Job: close the front of a field robot's cage at the top, and hold the upper part of its seed meter.

Datum: midway between the two front posts, at the level of their tops and the plane of their front faces. Each post has a 4.1 mm hole 212 mm to the side and 8 mm down. The cage's side members will lie on top of this piece, with their undersides 2 mm above the posts. Their 4.1 mm holes are 216 mm to the side and 9 mm behind the datum plane, and their outer faces are 454 mm apart. Their outer legs, 2 mm thick, hang down past this piece's ends, so there is 450 mm between them.

The meter's flat back stands 2 mm in front of the datum plane. Its M3 bolts are 14 mm to each side, 8 mm down.

This is a natural handle, so it must bear the robot's whole 123 N at mid-span. The field is dry and dusty. One a year.

Both gaps are 2 mm: one over the post tops, one between posts and meter. An angle with 2 mm walls fills the two at once, with one leg lying on the posts and the other hanging in front of them. I saw it from 20 x 20 x 2 mm 6063-T6, drill it in a jig and anodise it. Sharp edges would cut the hands that lift the whole robot by them, so I break them by 0.5 mm before it is anodised. The inner ones at its ends stay as sawn, against the posts.

As a handle it bends with 123 x 424 / 4 = 13,000 N mm. Allowing for an angle's skewed bending, the section offers about 155 mm³, so it sees some 84 MPa, around half of what the alloy yields at.

At 450 mm long it stays 2 mm inside the side members' outer faces at each end. The hanging leg has rivet holes at ±212 mm and 3.4 mm holes at ±14 mm for the meter, all 10 mm below the heel's top. The flat leg has rivet holes at ±216 mm, 11 mm from the heel. Two spare 2.5 mm holes are drilled in the hanging leg.

The part in CadQuery (millimetres):

```python
"""Front top member, drawn upside down: y points to the robot's rear and z down.

The origin is the middle of the heel's outer edge, 2 mm above and 2 mm in front of the brief's datum.
"""

import cadquery as cq

TYRE_D = 203
AXLE_Z = TYRE_D / 2
BLOCK_HEIGHT = 15
TOP_LEG = 20
WALL = 2
CROSS_L = 450
POST_L = 350
RAIL_Z = AXLE_Z + BLOCK_HEIGHT
FLANGE_Z = RAIL_Z + WALL
INNER_Y = CROSS_L / 2
POST_TOP = FLANGE_Z + POST_L
RIVET_HOLE = 4.1
M3_HOLE = 3.4
GAUGE = 13  # from a post's outer side to its line of rivets
TOP_RIVET_Z = POST_TOP - 8
TOP_RIVET_IN = 11
SPARE_TOP_Y = (-220, 110)
SPARE_HOLE = 2.5
GRIP_BREAK = 0.5  # on the edges that lie open to the hand; the posts cover the inner ones at the ends
HOPPER_BOLTS = (-14, 14)

CLEAT_RIVET_Y = INNER_Y - GAUGE
TOP_RIVET_Y = INNER_Y + WALL - TOP_RIVET_IN
UPRIGHT_GAUGE = POST_TOP + WALL - TOP_RIVET_Z

bar = (
    cq.Workplane("YZ")
    .polyline([(0, 0), (TOP_LEG, 0), (TOP_LEG, WALL), (WALL, WALL), (WALL, TOP_LEG), (0, TOP_LEG)])
    .close()
    .extrude(CROSS_L / 2, both=True)
)

# all edges but the inner corner and those that meet it
corner = cq.Edge.makeLine(cq.Vector(-CROSS_L / 2, WALL, WALL), cq.Vector(CROSS_L / 2, WALL, WALL))
bar = bar.edges().filter(lambda edge: edge.distance(corner) > WALL / 2).chamfer(GRIP_BREAK)

# flat leg
bar = (
    bar.copyWorkplane(cq.Workplane("XY", origin=(0, 0, WALL)))
    .pushPoints([(-TOP_RIVET_Y, TOP_RIVET_IN), (TOP_RIVET_Y, TOP_RIVET_IN)])
    .hole(RIVET_HOLE, 2 * WALL)
)

# upright leg
for xs, d in [
    ((-CLEAT_RIVET_Y, CLEAT_RIVET_Y), RIVET_HOLE),
    (HOPPER_BOLTS, M3_HOLE),
    ([-y for y in SPARE_TOP_Y], SPARE_HOLE),
]:
    bar = (
        bar.copyWorkplane(cq.Workplane("XZ"))
        .pushPoints([(x, UPRIGHT_GAUGE) for x in xs])
        .hole(d, 2 * WALL)
    )

result = bar
```
